- Joins a rover's suspension link to the pivot of a two-wheel bogie, and stops the bogie's swing.
- Datum: the pivot axis; x along the link; the outer face is z = 0.
- Link: 20 x 20 mm slotted profile along x, ending at x = 28 mm and centred 16 mm behind the face. It takes an M5 slot nut.
- Pivot: an 8 mm shoulder screw from outside. Its shoulder ends 28 mm behind the face, followed by M6 thread, washer and nut.
- The bogie turns on it, 30° one way and 35° the other. Two opposite dogs on it, 50° wide, from radius 14 to 24 mm, reach 5 mm behind the face. At mid-swing they stand square to the link.
- Load: 34 N m against the dogs.
- Dust and gravel. Two a year.

34 N m against two dogs at a mean radius of 19 mm is about 900 N each. Each dog bears on 10 x 5 mm, so the pressure is 18 MPa. Solid PETG can take that, and two pieces a year don't pay for milling. It is printed with the pivot's bore upright, so the layers run along the link.

- A 54 mm round head, 32 mm thick, holds two recesses. They span 115°: the dog's 50° plus 65° of swing, with 0.5 mm of play in radius and depth.
- The nut's seat lies 28.6 mm behind the face, 0.6 mm beyond the end of the shoulder. The nut therefore clamps this piece and doesn't run up against the shoulder.
- A 32 mm square arm grips the profile over 32 mm of length, with nearly 6 mm of wall. One M5 screw from the inner side draws the profile against that wall.

CAD program (CadQuery, mm):

```python
"""Rocker end. Here z = 0 is the link's middle plane; the outer face, the brief's datum, is at z = 16."""

import math
import cadquery as cq

BAR = 20
SOCKET = 32  # across a printed socket
SOCKET_PLAY = 0.3
LEAD = 0.5  # lead-in at seats and sockets
CLEAR = {2.5: 2.9, 3: 3.4, 4: 4.5, 5: 5.5, 6: 6.6}
BEARINGS = {  # bore, outside, width, inner ring
    "608": (8, 22, 7, 12.5), "6001": (12, 28, 8, 17.1), "6705": (25, 32, 4, 27.6), "6801": (12, 21, 5, 14.9), "6805": (25, 37, 7, 28.8)}
BOGIE_SWING = (-30, 35)  # middle wheel up, front wheel up
END_SOCKET = (28, 60, 45)  # floor, mouth, screw: along the link, from its pivot
KNUCKLE_R = 27
BOGIE_DOGS = (14, 24, 50)  # inner, outer, angle: two opposite sectors that stop a pivot
DOG_BITE = 5
DOG_PLAY = 0.5
BOGIE_NUT_SEAT = 3.4


def polar(r, angle):
    return r * math.cos(math.radians(angle)), r * math.sin(math.radians(angle))


def socket(floor, mouth):
    """The pocket for a profile along x. Its screw draws the profile against the wall at the bottom."""
    shift, across = SOCKET_PLAY / 2, BAR + SOCKET_PLAY
    pocket = (
        cq.Workplane("YZ", origin=(floor, 0, shift))
        .rect(across, across)
        .extrude(mouth - floor)
    )
    lead_in = (
        cq.Workplane("YZ", origin=(mouth - LEAD, 0, shift))
        .rect(across, across)
        .workplane(offset=LEAD)
        .rect(across + 2 * LEAD, across + 2 * LEAD)
        .loft(ruled=True)
    )
    return pocket, lead_in


def sector(inner, outer, angle, middle, z, height):
    start, end = middle - angle / 2, middle + angle / 2
    return (
        cq.Workplane("XY", origin=(0, 0, z))
        .moveTo(*polar(inner, start))
        .lineTo(*polar(outer, start))
        .threePointArc(polar(outer, middle), polar(outer, end))
        .lineTo(*polar(inner, end))
        .threePointArc(polar(inner, middle), polar(inner, start))
        .close()
        .extrude(height)
    )


def dog_recesses(dogs, swing, z):
    """The two recesses in which a pair of dogs swings so many degrees in all."""
    inner, outer, angle = dogs
    return [
        sector(inner - DOG_PLAY, outer + DOG_PLAY, angle + swing, middle, z, DOG_BITE + DOG_PLAY)
        for middle in (90, 270)
    ]


half = SOCKET / 2
floor, mouth, screw = END_SOCKET
pivot = BEARINGS["608"][0] + 0.1

end = (
    cq.Workplane("XY", origin=(0, 0, -half))
    .circle(KNUCKLE_R)
    .extrude(SOCKET)
    .edges("%CIRCLE")
    .chamfer(1)
    .union(cq.Workplane("XY").box(mouth, SOCKET, SOCKET, centered=(False, True, True)))
)
for tool in socket(floor, mouth):
    end = end.cut(tool)

end = (
    end.faces("<Z").workplane(origin=(screw, 0, 0)).hole(CLEAR[5], half)
    .faces(">Z").workplane(origin=(0, 0, 0)).cskHole(pivot, pivot + 2 * LEAD, 90)
    .faces("<Z").workplane(origin=(0, 0, 0)).hole(18, BOGIE_NUT_SEAT)
)
for recess in dog_recesses(BOGIE_DOGS, BOGIE_SWING[1] - BOGIE_SWING[0], half - DOG_BITE - DOG_PLAY):
    end = end.cut(recess)

result = end
```
